This cover closes the back of a reception robot; 120 a year. Datum: the robot's axis at the floor, y aft, z up, mm.

It meets the front cover at y = 0, from z = 55 to 939. Half width and depth: 226/227 at the foot, 115/99 at z = 500, 158/113 at 840, 37/37 at the top.

It must leave room for:
- arm sleeves, 38 across, at z = 823 on both sides
- a service panel at z = 200: its 155 × 69 rim stands 0.8 behind this cover, round a 150 × 64 recess that must stay open
- a 72 × 66 contact block at z = 117
- a 44 × 38 sensor window at z = 265
- 22 and 16 mm push-buttons at z = 810 and 770
- drivers for inner M4 screws at (±68, 458), (±68, 710), (±105, 886)
- M4 screws at (±10, 67), into threads behind.

Visitors lean on it. It comes off straight backwards while the robot stands. Tooling money is short.

A shell 884 mm tall at 120 a year cannot repay an injection mould, so I thermoform it from ABS on a single-sided form and paint it. The wall is 3 mm; ribs glued inside can stiffen it against leaning.

The seam lies at the widest line of every level section, and the sides lean in by 2°. The shell therefore leaves its form, and later the robot, straight backwards. Its edge stops 0.2 mm short of the middle.

All openings are routed after forming. The shoulder holes are 42 mm, 2 mm clear of the sleeves. The contact block's window is 76 × 70 mm, also 2 mm clear. The buttons get 22.3 and 16.3 mm holes with shallow flats around them, because their collars cannot seat on a curved skin. Six 9 mm holes pass the screwdriver, and the two skirt screws also sit on small flats.

CAD program (CadQuery, mm):

```python
"""Rear shell."""

import math
import cadquery as cq

CLEAR = {3: 3.4, 4: 4.5, 5: 5.5, 6: 6.6}


def pair(x, y):
    return [(x, y), (-x, y)]


BODY = [(20, 227, 228, 2.5), (55, 226, 227, 2.5), (100, 224, 225, 2.5), (150, 218, 220, 2.5), (200, 208, 211, 2.5), (235, 198, 199, 2.5),
        (290, 177, 174, 2.4), (340, 152, 145, 2.3), (390, 129, 120, 2.3), (440, 118, 104, 2.3), (500, 115, 99, 2.3), (570, 118, 99, 2.3),
        (640, 125, 103, 2.3), (720, 138, 109, 2.4), (790, 151, 113, 2.5), (840, 158, 113, 2.5), (865, 156, 108, 2.5), (890, 146, 98, 2.4),
        (908, 126, 86, 2.3), (920, 96, 71, 2.2), (929, 62, 55, 2.1), (939, 37, 37, 2), (947, 20, 21, 2)]
WALL, DRAFT, SEAM = 3, 2, 0.2  # thermoformed halves that meet at the sides
SHELL_Z = (55, 939)
STOP_Z, STOP_SEAT, STOP_HOLE, STOP_SPOT = 810, 112.5, 22.3, 31  # 22 mm push-button hole to IEC 60947-5-1
RELEASE_Z, RELEASE_SEAT, RELEASE_HOLE, RELEASE_SPOT = 770, 111.8, 16.3, 20  # 16 mm push-button hole, for the brakes' release
PANEL_Z = 200
PANEL_WINDOW = (150, 64, 10)
DOCK_Z = 117
DOCK_WINDOW = (76, 70, 6)
POD_Z = 265
POD_WINDOW = (44, 38, 6)
RIB_Z = (450, 702)
LUG_RISE = 8
LUG_X = 68
DRIVER_HOLE = 9
LUGS = [p for z in RIB_Z for p in pair(LUG_X, z + LUG_RISE)]
TIE_Z = 878
TIE_X = 105
TIES = pair(TIE_X, TIE_Z + LUG_RISE)
FOOT_SCREW = 10
SKIRT_SCREWS = pair(FOOT_SCREW, 67)
SKIRT_SEAT = 226
SKIRT_SPOT = 9
SHOULDER_Z = 823
SHOULDER_HOLE = 42


def rank(values, limit):
    """How many of the rising values are no greater than the limit."""
    low, high = 0, len(values)
    while low < high:
        middle = (low + high) // 2
        if limit < values[middle]:
            high = middle
        else:
            low = middle + 1
    return low


def curve(rows):
    """A smooth curve through rows of numbers that never overshoots them, as a fine table."""
    steps = [stride(a, b) for a, b in zip(rows, rows[1:])]
    rates = [[(v - u) / h for u, v in zip(a, b)] for a, b, h in zip(rows, rows[1:], steps)]
    slopes = [rates[0], *([2 * p * q / (p + q) if p * q > 0 else 0 for p, q in zip(a, b)] for a, b in zip(rates, rates[1:])), rates[-1]]
    table = []
    for k, h in enumerate(steps):
        count = math.ceil(5 * h)
        for t in (i / count for i in range(count)):
            table.append(tuple((1 + 2 * t) * (1 - t) ** 2 * a + t * (1 - t) ** 2 * h * p + t * t * (3 - 2 * t) * b + t * t * (t - 1) * h * q
                               for a, b, p, q in zip(rows[k], rows[k + 1], slopes[k], slopes[k + 1])))
    return table + [rows[-1]]


def stride(a, b):
    return math.hypot(b[0] - a[0], max(abs(v - u) for u, v in zip(a[1:], b[1:])))


def inset(table, wall):
    """The table of the surface one wall further in."""
    along = [r[0] for r in table]
    out = []
    for r in table:
        near = table[rank(along, r[0] - wall):rank(along, r[0] + wall)] or [r]
        out.append((r[0], *(min(q[i] - math.sqrt(max(wall ** 2 - (q[0] - r[0]) ** 2, 0)) for q in near) for i in (1, 2)), r[3]))
    return out


def spaced(table, count):
    """So many rows of a table, at even steps."""
    run = [0]
    for a, b in zip(table, table[1:]):
        run.append(run[-1] + (stride(a, b) if len(a) > 2 else math.dist(a, b)))
    spots = [(min(rank(run, s), len(run) - 1), s) for s in (run[-1] * k / (count - 1) for k in range(count))]
    return [tuple(u + (v - u) * (s - run[i - 1]) / (run[i] - run[i - 1]) for u, v in zip(table[i - 1], table[i])) for i, s in spots]


def between(table, low, high):
    return [row_at(table, low), *(r for r in table if low + 0.01 < r[0] < high - 0.01), row_at(table, high)]


def row_at(table, place):
    i = min(max(rank([r[0] for r in table], place), 1), len(table) - 1)
    a, b = table[i - 1], table[i]
    return tuple(u + (v - u) * (place - a[0]) / (b[0] - a[0]) for u, v in zip(a, b))


def arch(a, b, n, draft=0, points=17):
    """Half an oval from (a, 0) over (0, b) to (-a, 0), whose sides lean in by the draft."""
    lean, fine = math.tan(math.radians(draft)) * b, []
    for t in (k * math.pi / 400 for k in range(401)):
        rise = round(math.sin(t), 12) ** (2 / n)
        fine.append(((a - lean * rise) * math.copysign(abs(math.cos(t)) ** (2 / n), math.cos(t)), b * rise))
    step = sum(math.dist(p, q) for p, q in zip(fine, fine[1:])) / (points - 1)
    ways = [cq.Vector(-lean, way * b, 0).normalized() * step for way in (1, -1)]
    return cq.Edge.makeSpline([cq.Vector(*p, 0) for p in spaced(fine, points)], tangents=ways,
                              parameters=[float(k) for k in range(points)], scale=False)


def half_oval(a, b, n, draft, past):
    """An arch whose sides run on past its base line."""
    flare = a + past * math.tan(math.radians(draft))
    ends = [cq.Vector(*p, 0) for p in ((-a, 0), (-flare, -past), (flare, -past), (a, 0))]
    return cq.Wire.assembleEdges([arch(a, b, n, draft), *(cq.Edge.makeLine(p, q) for p, q in zip(ends, ends[1:]))])


def body_skin(wall=0):
    """One half of the body, bulging toward +Y, or the room inside it."""
    rows = spaced(between(inset(curve(BODY), wall), 36, 943 - wall), 64)
    sections = [half_oval(a, b, n, DRAFT, 12 + wall).moved(cq.Location(cq.Vector(0, 0, z))) for z, a, b, n in rows]
    return cq.Workplane(obj=cq.Solid.makeLoft(sections))


def holes(spots, d, start, end):
    """Cylinders from start to end along Y, at spots given by X and Z."""
    return cq.Workplane("XZ", origin=(0, end, 0)).pushPoints(spots).circle(d / 2).extrude(end - start)


def upright(length, height, radius, z, start, end):
    """A rounded rectangle in X and Z that runs along Y."""
    return (
        cq.Workplane("XZ", origin=(0, end, z))
        .rect(length, height)
        .extrude(end - start)
        .edges("|Y")
        .fillet(radius)
    )


room = (
    cq.Workplane("XY", origin=(0, SEAM, SHELL_Z[0]))
    .box(600, 300 - SEAM, SHELL_Z[1] - SHELL_Z[0], centered=(True, False, False))
)
shoulder = cq.Workplane("YZ", origin=(0, 0, SHOULDER_Z)).circle(SHOULDER_HOLE / 2).extrude(200, both=True)

shell = (
    body_skin()
    .intersect(room)
    .cut(body_skin(WALL))
    .cut(shoulder)
    .cut(upright(*PANEL_WINDOW, PANEL_Z, 170, 240))
    .cut(upright(*DOCK_WINDOW, DOCK_Z, 200, 240))
    .cut(holes([(0, STOP_Z)], STOP_HOLE, 100, 120))
    .cut(holes([(0, STOP_Z)], STOP_SPOT, STOP_SEAT, 120))
    .cut(holes([(0, RELEASE_Z)], RELEASE_HOLE, 100, 120))
    .cut(holes([(0, RELEASE_Z)], RELEASE_SPOT, RELEASE_SEAT, 120))
    .cut(upright(*POD_WINDOW, POD_Z, 160, 210))
    .cut(holes(LUGS + TIES, DRIVER_HOLE, 50, 130))
    .cut(holes(SKIRT_SCREWS, CLEAR[4], 210, 240))
    .cut(holes(SKIRT_SCREWS, SKIRT_SPOT, SKIRT_SEAT, 240))
)

result = shell
```
